- Closes a service opening in the domed aluminium elbow of a robot; a drive belt is reached through it.
- Seat: a flat, machined recess of 76 × 90 mm with 8 mm corners, tilted 30 degrees. It lies about 15 mm below the domed skin at its middle and less toward the edges.
- The opening in the seat is 52 × 66 mm, shifted 12 mm from the middle toward the upper edge. It runs out at that edge, where only the upper part of the recess's side wall is left to seal on.
- Near the upper edge, 29 to 36 mm from the middle, a motor bracket 60 mm wide stands up to 3 mm above the seat.
- In the opening the motor's belt pulley, 52 mm across, turns. Its rim stands up to 10 mm above the seat, about 11 mm from the middle toward the upper edge.
- The outside should continue the dome. The casting's skin scatters by a millimetre or so.
- Dust and splashes, IP54; no load but a knock. It comes off with common tools. 120 a year.

The outside is doubly curved and the inside flat, which would mean a mould or long milling. For 120 a year I print it in PA12 and paint it with the casting.

Its top follows the dome but stands 2 mm proud. A flush lid would show every bit of the casting's scatter as a step; a proud one hides it. The outline is 0.6 mm smaller than the recess, so it drops in.

Round three sides the lid is solid down to the seat, a broad land for liquid gasket. Over the opening it's hollowed to a wall of about 5 mm. That clears the belt pulley by about 2 mm, so the hollow must stay; it also saves powder. A shallow pocket, 64 mm wide and 4 deep at the upper edge, clears the motor bracket by about 1 mm; there the gasket has to fill the seam instead.

Four M4 screws on 60 × 75 mm hold it, with their heads sunk so that the clamped height is only 7 mm.

The part in build123d (millimetres):

```python
"""Hatch, as it lies on the elbow: the middle of its seat is at (-146, 0, 111), the seat's normal leans 30 degrees from z toward -x, and the upper edge lies toward +x."""

import math
from bisect import bisect
from functools import cache
from itertools import accumulate
from typing import NamedTuple
from build123d import *

CUT = Mode.SUBTRACT
PITCH = {3: 0.5, 4: 0.7, 5: 0.8, 6: 1, 8: 1.25, 10: 1.5, 16: 2}
CLEARANCE = {3: 3.4, 4: 4.5, 5: 5.5, 6: 6.6, 8: 9, 10: 11, 16: 17.5}
COUNTERBORE = {3: 6.5, 4: 8, 5: 10, 6: 11, 8: 15, 10: 18, 16: 27}


class Screws(NamedTuple):
    """A set of socket screws. Their thread starts at z = 0 of a seat, their heads bear at z = grip."""

    size: int
    length: int
    grip: float
    points: tuple

    @property
    def thread(self):
        return math.ceil(2 * (self.length - self.grip) + 3 * PITCH[self.size]) / 2

    @property
    def drilled(self):
        return math.ceil(self.thread + 1.5 * PITCH[self.size])


def grid(a, b):
    return ((a / 2, b / 2), (-a / 2, b / 2), (-a / 2, -b / 2), (a / 2, -b / 2))


ELBOW_RISE = 15
STOCK = 3  # machining allowance of the castings
DRAFT = math.tan(math.radians(1.2))
SEAM = 0.6  # play of a printed cover
PILOT_DEPTH = 2
EGG_FRONT = -212
EGG_TAIL = (114, "dome")
EGG = tuple((x, -a, a, low, high, n, ELBOW_RISE) for x, a, low, high, n in (
    (EGG_FRONT - STOCK, 69, -54, 84, (2, 2)), (-180, 82, -74, 108, (2.3, 2.3)), (-143, 90, -86, 130, (2.7, 2.5)), (-105, 94, -94, 143, (3, 2.6)),
    (-60, 95, -98, 145, (3, 2.6)), (94, 92, -98, 143, (2.9, 2.6))))
CRADLE_CROWN = 64
HATCH_SEAT, HATCH, HATCH_WINDOW, HATCH_WINDOW_X = Plane(Pos(-146, 0, 111) * Rot(0, -30, 0)), (76, 90), (44, 58), 12
HATCH_SCREWS, HATCH_PROUD = Screws(4, 14, 7, grid(60, 75)), 2
COVER_WALL = 3


def outline(points):
    """A closed wire through (x, y), or (x, y, r) for a round corner."""
    corners = []
    for before, here, after in zip(points[-1:] + points[:-1], points, points[1:] + points[:1]):
        p = Vector(here[:2])
        if len(here) == 2 or not here[2]:
            corners.append((p, None, p))
            continue
        u, v = (Vector(before[:2]) - p).normalized(), (Vector(after[:2]) - p).normalized()
        half = math.radians(u.get_angle(v)) / 2
        leg = here[2] / math.tan(half)
        corners.append((p + u * leg, p + (u + v).normalized() * here[2] * (1 / math.sin(half) - 1), p + v * leg))
    edges = []
    for (a, middle, b), (following, _, _) in zip(corners, corners[1:] + corners[:1]):
        edges += [Edge.make_three_point_arc(a, middle, b)] if middle else []
        edges += [Edge.make_line(b, following)] if (following - b).length > 1e-6 else []
    return Wire(edges)


def window(a, b, r=0.0, at=(0, 0)):
    return outline([(at[0] + x, at[1] + y, r) for x, y in grid(a, b)])


def prism(wire, z0, z1, on=Plane.XY):
    return Solid.extrude(Face(wire).moved(on.offset(z0).location), on.z_dir * (z1 - z0))


def block(x0, x1, y0, y1, z0, z1, on=Plane.XY):
    return prism(window(x1 - x0, y1 - y0, 0, ((x0 + x1) / 2, (y0 + y1) / 2)), z0, z1, on)


def turned(profile, on=Plane.XY):
    """A solid of revolution about z from (radius, z), or (radius, z, corner radius)."""
    return Solid.revolve(Face(outline(list(profile))).moved(Plane.XZ.location), 360, Axis.Z).moved(on.location)


def bore(d, z0, z1, on=Plane.XY, points=((0, 0),), lead=0.0):
    """Round holes from z0 up to their mouth at z1."""
    mouth = [(d / 2, z1 - lead), (d / 2 + lead, z1)] if lead else [(d / 2, z1)]
    add([turned([(0, z0), (d / 2, z0), *mouth, (0, z1)], Plane(on.location * Pos(*p))) for p in points], mode=CUT)


def clear(screws, on=Plane.XY, sunk=0.0):
    """Clearance holes above a seat, with counterbores so high above the heads' face."""
    bore(CLEARANCE[screws.size], -PILOT_DEPTH, screws.grip, on, screws.points)
    if sunk:
        bore(COUNTERBORE[screws.size], screws.grip, screws.grip + sunk, on, screws.points)


def section(x, y0, y1, z0, z1, n, mid, slope):
    """The outline across X at x: y0 to y1 wide at height mid, z0 to z1 high; n says how full it is above and below. Both halves lean in by slope, the draft."""
    y, half, edges = (y0 + y1) / 2, (y1 - y0) / 2, []
    for high, power in zip((z1 - mid, z0 - mid), n):
        lean = min(slope * abs(high), 0.6 * half)
        turns = [k * math.pi / 400 for k in range(401)]
        rise = [abs(math.sin(t)) ** (2 / power) if 0 < k < 400 else 0 for k, t in enumerate(turns)]
        fine = [Vector(x, y + (half - lean * r) * math.copysign(abs(math.cos(t)) ** (2 / power), math.cos(t)), mid + high * r) for t, r in zip(turns, rise)]
        run = [0, *accumulate((b - a).length for a, b in zip(fine, fine[1:]))]
        spots = [(bisect(run, s := run[-1] * k / 12) - 1, s) for k in range(1, 12)]
        points = [fine[0], *(fine[i] + (fine[i + 1] - fine[i]) * ((s - run[i]) / (run[i + 1] - run[i])) for i, s in spots), fine[-1]]
        ways = [Vector(0, -lean, way * high).normalized() * (run[-1] / 12) for way in (1, -1)]
        edges.append(Edge.make_spline(points, ways, parameters=list(range(13)), scale=False))
    return Wire(edges)


def rounded(row, depth, how):
    """Rows that close an end over depth, as a "dome" or as a barrel about "y"."""
    x, y0, y1, z0, z1, n, mid = row
    y, out = (y0 + y1) / 2, []
    for f in (0.12, 0.2, 0.3, 0.4, 0.5, 0.6, 0.7, 0.8, 0.87, 0.93, 0.97, 0.99, 1):
        fy = f if how == "dome" else 1
        out.append((x + depth * (1 - math.sqrt(1 - f * f)), y + (y0 - y) * fy, y + (y1 - y) * fy, mid + (z0 - mid) * f, mid + (z1 - mid) * f, n, mid))
    return out


def even(rows):
    """Rows at even steps, on curves that pass through the given ones and never overshoot them."""
    flat = [(*r[:5], *r[5], r[6]) for r in rows]
    steps = [math.hypot(b[0] - a[0], max(abs(v - u) for u, v in zip(a[1:5], b[1:5]))) for a, b in zip(flat, flat[1:])]
    rates = [[(v - u) / h for u, v in zip(a, b)] for a, b, h in zip(flat, flat[1:], steps)]
    slopes = [rates[0], *([2 * p * q / (p + q) if p * q > 0 else 0 for p, q in zip(a, b)] for a, b in zip(rates, rates[1:])), rates[-1]]
    out, count = [], min(max(round(sum(steps) / 15), 20), 40)
    for i in range(count):
        s, k = i * sum(steps) / (count - 1), 0
        while k < len(steps) - 1 and s > steps[k]:
            s, k = s - steps[k], k + 1
        t, h = s / steps[k], steps[k]
        r = [(1 + 2 * t) * (1 - t) ** 2 * a + t * (1 - t) ** 2 * h * p + t * t * (3 - 2 * t) * b + t * t * (t - 1) * h * q for a, b, p, q in zip(flat[k], flat[k + 1], slopes[k], slopes[k + 1])]
        out.append((*r[:5], (r[5], r[6]), r[7]))
    return out


@cache
def flowing(rows, wall=0.0, start=None, end=None, draft=DRAFT):
    """A smooth solid along X through rows (x, y0, y1, z0, z1, n, mid); start and end close it round. With wall: the room inside it."""
    rows = list(rows)
    if wall:
        near = lambda k: (rows[max(k - 1, 0)], rows[min(k + 1, len(rows) - 1)])
        slope = lambda k, i: (near(k)[1][i] - near(k)[0][i]) / (near(k)[1][0] - near(k)[0][0])
        rows = [(r[0], *(r[i] + wall * math.hypot(1, slope(k, i)) * (1 if i % 2 else -1) for i in range(1, 5)), *r[5:]) for k, r in enumerate(rows)]
    for way, how in ((1, start), (-1, end)):
        if how:
            first, *rest = rows[::way]
            rows = (rounded((first[0] + way * wall, *first[1:]), way * (how[0] - wall), how[1]) + rest)[::way]
    rows = even(rows)
    pairs = [(rows[max(k - 1, 0)], rows[min(k + 1, len(rows) - 1)]) for k in range(len(rows))]
    steep = [min(math.hypot(1, max(abs(b[1] - a[1]), abs(b[2] - a[2])) / (b[0] - a[0])), 4) for a, b in pairs]
    return Solid.make_loft([section(*r, draft * s) for r, s in zip(rows, steep)])


def egg(wall=0.0):
    return flowing(EGG, wall, end=EGG_TAIL)


with BuildPart() as hatch:
    add(egg(-HATCH_PROUD) & prism(window(HATCH[0] - SEAM, HATCH[1] - SEAM, 8), 0, 40, HATCH_SEAT))
    add(egg(COVER_WALL) & prism(window(*HATCH_WINDOW, 8, (HATCH_WINDOW_X, 0)), -1, 40, HATCH_SEAT), mode=CUT)
    add(block(HATCH[0] / 2 - 14, HATCH[0] / 2, -CRADLE_CROWN / 2, CRADLE_CROWN / 2, 0, 4, HATCH_SEAT), mode=CUT)  # clears the motor bracket
    clear(HATCH_SCREWS, HATCH_SEAT, sunk=30)

result = hatch.part
```
